Two of these close the bearing housings of a router's table screw, one at each end, so we need 240 a year. Measure from the housing's face, outward positive. The bore is 72 mm, and the outer rings of two 35 x 72 x 15 bearings end at -6. The cap must clamp them. The housing has six M6 threads on a 94 mm circle.

The screw passes through with a ground land 45 mm in diameter, which ends at +15 at the motor's end and at +16 at the far end; 2 mm further out the screw is 50. A 45 x 62 x 7 shaft seal belongs on that land and must keep abrasive dust out. A polyurethane buffer ring, 76 mm in diameter, 53 in bore and 20 long, has to sit on the cap and stand 16 mm proud of it. The nut strikes it if the table overruns.

Screw stretch and peak thrust together push the rings outward with 27 kN.

The cap holds the bearings, the seal and the buffer on one axis, so I turn it from C45 bar, drill it on the mill and zinc plate it.

A spigot of 71.95 mm centres it in the bore. It is 6.5 mm long against rings that lie 6 deep, so the flange stands 0.5 mm off the housing and the screws clamp the rings, not the face. Six M6 share 27 kN, or 4.5 kN each, about half of what such a screw is tightened to.

The flange is 114 mm in diameter and 14 thick, with the screw heads sunk 7 mm. The seal's seat, 62 mm, opens from the bearing side and ends at a shoulder. A 47 mm hole lets the 45 mm land through and ends before the screw grows to 50. In front, a recess 76 mm wide and 4 deep centres the buffer, which leaves 16 of its 20 mm standing out.

CAD program (build123d, mm):

```python
"""Y bearing cap. z runs outward from the flange's underside, which lies at +0.5 from the housing's face."""

import math
from typing import NamedTuple
from build123d import *
from build123d.topology import SkipClean

CUT, ASIDE = Mode.SUBTRACT, Mode.PRIVATE  # features that are set aside are added or cut together
PX = (1, 0, 0)
NY = (0, -1, 0)
PITCH = {4: 0.7, 5: 0.8, 6: 1, 8: 1.25, 10: 1.5, 12: 1.75, 20: 2.5, 24: 3}
TAP_DRILL = {4: 3.3, 5: 4.2, 6: 5, 8: 6.8, 10: 8.5, 12: 10.2, 20: 17.5, 24: 21}
CLEARANCE = {4: 4.5, 5: 5.5, 6: 6.6, 8: 9, 10: 11, 12: 13.5, 20: 22}
COUNTERBORE = {6: 11, 8: 15, 10: 18, 12: 20}
POINT = 1  # a tapped hole ends in a cone
PLAY = 0.05  # a slip fit, on the diameter
NARROW_H = 55
CAP_T = 14
CAP_SPIGOT = 6
BUFFER_SEAT = 4
CAP_GAP = 0.5  # under a cap's flange, so that its screws clamp the outer rings
Y_RAIL_SEAT = 439
TABLE_SEAT = Y_RAIL_SEAT + NARROW_H


class Drive(NamedTuple):
    """One feed drive. Its frame has z along the screw, from the motor's flange, and y toward the slide that it moves."""
    frame: Plane
    screw: float
    lead: float
    journal: float
    land: float  # shoulder that the seals run on
    bearing: float
    seal: float
    cap: float
    cap_pcd: float
    locknut: float
    buffer: tuple  # diameter, and how far it stands out of the cap
    motor: float  # length without the encoder
    pocket: float  # end of the coupling pocket
    bracket: float  # length of the motor bracket
    tail: float  # inner face of the tail block
    nut: tuple  # DIN 69051: body, flange, bolt circle, across flats, flange thickness, length, screw size
    nut_at: float  # face that the nut's flange lies on
    reach: float  # from the screw to the slide


Y_SCREW_Z = 391
Y_MOTOR_Y = 550
Y = Drive(Plane((0, Y_MOTOR_Y, Y_SCREW_Z), PX, NY), 50, 20, 35, 45, 72, 62, 114, 94, 56, (76, 16), 205, 145, 226,
          Y_MOTOR_Y + 1298, (75, 110, 93, 85, 18, 160, 10), Y_MOTOR_Y + 780, TABLE_SEAT - Y_SCREW_Z)


def point(axis, at, u, v):
    return {"X": (at, u, v), "Y": (u, at, v), "Z": (u, v, at)}[axis]


def turned(profile, mode=Mode.ADD):
    """Revolves (diameter, z) corners about Z."""
    with BuildSketch(Plane.XZ) as section:
        Polygon(*[(d / 2, z) for d, z in profile], align=None)
    revolve(section.sketch, Axis.Z, mode=mode)


def circle(diameter, angles):
    return [(diameter / 2 * math.cos(math.radians(a)), diameter / 2 * math.sin(math.radians(a))) for a in angles]


class Holes(NamedTuple):
    """A pattern of holes that are drilled "along" from the level "at". kind: tap, clear (both by screw size), ream or drill."""
    name: str
    kind: str
    size: float
    along: str
    at: float
    centres: list
    depth: float
    sink: float = 0  # depth of the counterbore
    lead: float = 0  # stock or slope before the level
    lean: float = 0  # of the drill, about Y

    @property
    def way(self):
        return Vector(point(self.along[1], float(self.along[0] + "1"), 0, 0)).rotate(Axis.Y, self.lean)

    @property
    def mouths(self):
        return [Vector(point(self.along[1], self.at, u, v)) for u, v in self.centres]

    @property
    def drill(self):
        return {"tap": TAP_DRILL, "clear": CLEARANCE}.get(self.kind, {}).get(self.size, self.size)

    @property
    def drill_depth(self):
        return self.depth + (math.ceil(3 * PITCH[self.size]) if self.kind == "tap" else 0)

    def seats(self, sink=None):
        """Where the heads of the screws bear."""
        return [Plane(p + self.way * (self.sink if sink is None else sink), z_dir=-self.way).location for p in self.mouths]


def drilled(*patterns):
    tools = []
    for holes in patterns:
        steps = [(COUNTERBORE[holes.size], holes.sink)] if holes.sink else []
        steps += [(holes.size if holes.kind == "tap" else holes.drill, holes.depth)]
        profile, top = [(0, holes.lead)], holes.lead
        for d, depth in steps:
            profile, top = [*profile, (d, top), (d, -depth)], -depth
        with BuildPart(mode=ASIDE) as tool:
            turned([*profile, (0, top - POINT * (holes.kind == "tap"))])
        tools += [place * tool.part.solid() for place in holes.seats(0)]
    with SkipClean():
        add(tools, mode=CUT)


def cap_screws(drive):
    return circle(drive.cap_pcd, range(0, 360, 60))


SEAL_IN_CAP = 4


def cap_profile(drive):
    """Outside from the spigot's end, then inside back to it."""
    spigot, end, buffer, seat = drive.bearing - PLAY, -CAP_SPIGOT - CAP_GAP, drive.buffer[0], CAP_T - BUFFER_SEAT
    return ([(spigot - 1.6, end), (spigot, end + 0.8), (spigot, 0), (drive.cap, 0), (drive.cap, CAP_T - 1), (drive.cap - 2, CAP_T)],
            [(buffer + 1, CAP_T), (buffer, CAP_T - 0.5), (buffer, seat), (drive.land + 2, seat), (drive.land + 2, SEAL_IN_CAP), (drive.seal, SEAL_IN_CAP),
             (drive.seal, end + 0.8), (drive.seal + 1, end)])


def cap_holes(drive):
    return Holes("cap screws", "clear", 6, "-Z", CAP_T, cap_screws(drive), CAP_T + 0.5, 7)


drive = Y

outside, inside = cap_profile(drive)
with BuildPart() as cap:
    turned(outside + inside)
    drilled(cap_holes(drive))

result = cap.part
```
